Between the copper and the iron of an eight-pole stator, this piece insulates the rear half of the slots and carries the coils' connections. Zero is the stack's end face, and the stack is 64 mm long; a similar piece comes from the other end. Slots lie every 45 degrees between 10 mm necks, from 29.3 to 37.75 mm off the axis, with R1 corners and 3.2 mm mouths for the winding needle. Coils of 0.83 mm wire rise 6.5 mm. Behind each slot stand two 1.2 x 9 mm solder pins, 4.2 mm apart and 38.2 mm off the axis, starting at 1 mm. A ring-shaped board with 1.5 mm holes sits at 7 mm and must go on one way round only. The cap's wall is an octagon 77.6 mm across flats, open at the top, where a 7.5 mm cable passes with its underside 43.5 mm off the axis; the forks of a hood press it down there, and it may not touch the stack. Class B winding, soldered pins; 20,000 a year.

One moulding in flame-retardant PA6 does four jobs. Sleeves 0.8 mm thick reach 31.5 mm down the slots with 0.15 mm of play, so two pieces nearly meet in the middle. Each sleeve has a slit behind the slot's mouth, 3.4 mm wide at the stack's end and wider toward the tip, for the needle.

On the end face, a 7 mm fence outside and short curved walls inside keep the coils in place and off the bore. The fence also carries the board. It is open for 11 mm behind each slot, where a post holds two pins in 1.15 mm holes. Their blind ends keep the pins 1 mm from the iron.

Three guide pins rise 1.5 mm higher than the terminals and meet the board first. Seen from the rear, one stands at each side and one at the lower left: at 0, 180 and 225 degrees, with the top at 90. With the third at the bottom, a board turned round would not fit, but one laid upside down would, because pins and terminals would be alike left and right, and it would swap the coils' ends. Here the pins are 180, 45 and 135 degrees apart, so the board goes on one way only. Its designer is asked for 1.6 mm notches at the same three angles. At the top a narrow shelf, 43.4 mm from the axis, carries the cable. Ageing of PA6 at class B temperature remains to be tested.

The part in CadQuery (millimetres):

```python
"""Rear insulator."""

import math
import cadquery as cq

SHEET = 0.5
STATOR_SHEETS = 128  # the die gauges the strip and parts the pack at 64 +-0.25
STACK = STATOR_SHEETS * SHEET
CORE_DRAFT = 2
SHUT_DRAFT = 3  # of openings in a wall, at whose edges the halves of a die or mould shut on each other
POLES = 8
NECK = 10  # neck and shoe carry the magnet's and the coil's flux together
YOKE = 37  # half across the flats of the yoke's inside
SHOE_BACK = 29.3  # from the axis to a slot's base
SLOT_TOP = 37.75  # from the axis to a slot's top, behind which the terminals stand
SLOT_R = 1
LINER = 0.8
LINER_PLAY = 0.15
LINER_LENGTH = STACK / 2 - 0.5
LINER_DRAFT = 0.5
LINER_SLIT = 3.4  # for the winding needle, at the stack's end
SLIT_RIB = 2.4  # the mould's rib that forms the slit is this deep there
END_PLATE = 1.2
END_PLATE_BORE = 54.6
FENCE_IN, FENCE_OUT = 36.3, 37.9  # half across the flats of the wall round the coil ends
FENCE_HIGH = 7
FENCE_DRAFT = 0.7
FENCE_ROOT_R = 0.3
HORN_AT, HORN_W, HORN_ARC = 28.2, 1.3, 26  # keeps a coil end off the bore
PIN_AT, PIN_D, PIN_HIGH = 37.1, 1.3, 4.5  # guide the board down ahead of the terminals
PIN_ANGLES = (0, 180, 225)  # three unequal gaps: the board fits neither turned round nor upside down
POST_W, POST_HIGH = 2.6, 4.4  # one behind each slot, with two terminals
POST_WINDOW = 11  # the fence is open there for the winding needle
REST_W, REST_OUT, REST_WALL = 4.8, 43.4, 1.2  # carries the jacket under the hood's forks, clear of the stack's edge
TERMINAL_AT, TERMINAL_PITCH = 38.2, 4.2
TERMINAL_HOLE, TERMINAL_FOOT = 1.15, 1  # the hole's floor keeps the pin off the iron
BOARD_HOLE = 1.5  # over a terminal's point it finds 0.5 each way


def tan(degrees):
    return math.tan(math.radians(degrees))


def turned(point, degrees):
    c, s = math.cos(math.radians(degrees)), math.sin(math.radians(degrees))
    return (point[0] * c - point[1] * s, point[0] * s + point[1] * c)


def both_sides(half):
    """A point list on +x, and its mirror image."""
    return half + [(-x, y) for x, y in reversed(half) if abs(x) > 1e-6]


def octagon(half, radius):
    corner = half / math.cos(math.pi / POLES)
    return cq.Sketch().regularPolygon(corner, POLES, 180 / POLES).vertices().fillet(radius)


def slot_corners(inset=0.0):
    """Half of the winding slot on +y, between the necks of two poles: at the shoe, at the yoke, and at its top."""
    half = 180 / POLES
    cos = math.cos(math.radians(half))
    side, yoke, base, top = NECK / 2 + inset, YOKE - inset, SHOE_BACK + inset, SLOT_TOP - inset
    foot, shoulder = base / cos - side * tan(half), (top / cos - yoke) / tan(half)
    return [turned(corner, -half) for corner in ((-side, foot), (-side, yoke), (-shoulder, yoke))]


def slot_outline(inset=0.0, radius=SLOT_R):
    corners = both_sides(slot_corners(inset))
    return cq.Sketch().polygon(corners + corners[:1]).vertices().fillet(radius)


def repeated(body, start_angle=0.0):
    """Eight copies of a body, turned about the axis."""
    copies = [body.rotate((0, 0, 0), (0, 0, 1), start_angle + 360 / POLES * k).val() for k in range(POLES)]
    return cq.Workplane().newObject(copies)


def at_slots(body):
    return repeated(body, 180 / POLES)


def down_the_slot(inset, radius, top):
    """From top to a liner's tip, narrowing by its draft. Inset and radius hold at the stack's end."""
    flare = top * tan(LINER_DRAFT)
    return (
        cq.Workplane(origin=(0, 0, top))
        .placeSketch(slot_outline(inset - flare, radius + flare))
        .extrude(-(LINER_LENGTH + top), taper=LINER_DRAFT)
    )


def liner_slit():
    """The needle's way through a liner, behind the slot's mouth. It opens toward the liner's tip."""
    flare = LINER_LENGTH * tan(SHUT_DRAFT)
    return (
        cq.Workplane(origin=(0, SHOE_BACK, -LINER_LENGTH))
        .rect(LINER_SLIT + 2 * flare, SLIT_RIB + 2 * flare)
        .extrude(LINER_LENGTH, taper=SHUT_DRAFT)
    )


def coil_horn():
    """On +x: an arc with round ends."""
    half, inner, outer = HORN_ARC / 2, HORN_AT - HORN_W / 2, HORN_AT + HORN_W / 2
    return (
        cq.Workplane(origin=(0, 0, END_PLATE))
        .moveTo(*turned((outer, 0), -half))
        .threePointArc((outer, 0), turned((outer, 0), half))
        .threePointArc(turned((HORN_AT, HORN_W / 2), half), turned((inner, 0), half))
        .threePointArc((inner, 0), turned((inner, 0), -half))
        .threePointArc(turned((HORN_AT, -HORN_W / 2), -half), turned((outer, 0), -half))
        .close()
        .extrude(FENCE_HIGH - END_PLATE, taper=FENCE_DRAFT)
    )


def insulator():
    plug = down_the_slot(LINER_PLAY, SLOT_R - LINER_PLAY, 0)  # a slot liner, still solid
    wire_room = down_the_slot(LINER_PLAY + LINER, SLOT_R / 2, END_PLATE)
    flare = END_PLATE * tan(LINER_DRAFT)
    needle_slit = (
        cq.Workplane(origin=(0, SHOE_BACK, END_PLATE))
        .rect(LINER_SLIT + 2 * flare, 2 * LINER_SLIT + 2 * flare)
        .extrude(-(LINER_LENGTH + END_PLATE), taper=LINER_DRAFT)
    )
    fence_room = (
        cq.Workplane(origin=(0, 0, FENCE_HIGH))
        .placeSketch(octagon(FENCE_IN + (FENCE_HIGH - END_PLATE) * tan(FENCE_DRAFT), SLOT_R))
        .extrude(-(FENCE_HIGH - END_PLATE), taper=FENCE_DRAFT)
    )
    return (
        cq.Workplane()
        .placeSketch(octagon(FENCE_OUT, SLOT_R))
        .extrude(FENCE_HIGH, taper=FENCE_DRAFT)
        .cut(fence_room)
        .faces(cq.selectors.NearestToPointSelector((0, 0, END_PLATE)))
        .edges()
        .fillet(FENCE_ROOT_R)
        .cut(cq.Workplane().circle(END_PLATE_BORE / 2).extrude(END_PLATE))
        .union(at_slots(plug))
        .cut(at_slots(liner_slit()))
        .cut(at_slots(wire_room))
        .cut(at_slots(needle_slit))
        .union(repeated(coil_horn()))
    )


def terminal_post():
    """On +y: a post for two terminals, still without their holes."""
    high = POST_HIGH - END_PLATE
    return (
        cq.Workplane(origin=(0, TERMINAL_AT, END_PLATE))
        .slot2D(TERMINAL_PITCH + POST_W, POST_W)
        .extrude(high, taper=FENCE_DRAFT)
    )


def cable_rest():
    """A shelf on a web, which stands out into the rear cap's notch."""
    half = [
        (REST_WALL / 2, PIN_AT),
        (REST_WALL / 2, REST_OUT - REST_WALL),
        (REST_W / 2, REST_OUT - REST_WALL),
        (REST_W / 2, REST_OUT),
    ]
    return cq.Workplane().polyline(both_sides(half)).close().extrude(FENCE_HIGH, taper=FENCE_DRAFT)


START_TERMINAL, FINISH_TERMINAL = [turned((way * TERMINAL_PITCH / 2, TERMINAL_AT), way * 180 / POLES) for way in (1, -1)]
COIL_TERMINALS = [[turned(at, 360 / POLES * pole) for at in (START_TERMINAL, FINISH_TERMINAL)] for pole in range(POLES)]
TERMINAL_PLACES = [at for pair in COIL_TERMINALS for at in pair]

base, post, rest = insulator(), terminal_post(), cable_rest()
window = (
    cq.Workplane(origin=(0, FENCE_OUT, FENCE_HIGH))
    .rect(POST_WINDOW, POST_WINDOW)
    .extrude(-(FENCE_HIGH - END_PLATE), taper=FENCE_DRAFT)
)
part = base.cut(at_slots(window)).union(at_slots(post))
part = (
    part.copyWorkplane(cq.Workplane(origin=(0, 0, POST_HIGH)))
    .pushPoints(TERMINAL_PLACES)
    .cskHole(TERMINAL_HOLE, BOARD_HOLE, 82, depth=POST_HIGH - TERMINAL_FOOT)
)
part = (
    part.copyWorkplane(cq.Workplane(origin=(0, 0, FENCE_HIGH)))
    .pushPoints([turned((PIN_AT, 0), angle) for angle in PIN_ANGLES])
    .circle(PIN_D / 2)
    .extrude(PIN_HIGH, taper=CORE_DRAFT)
)

result = part.union(rest)
```
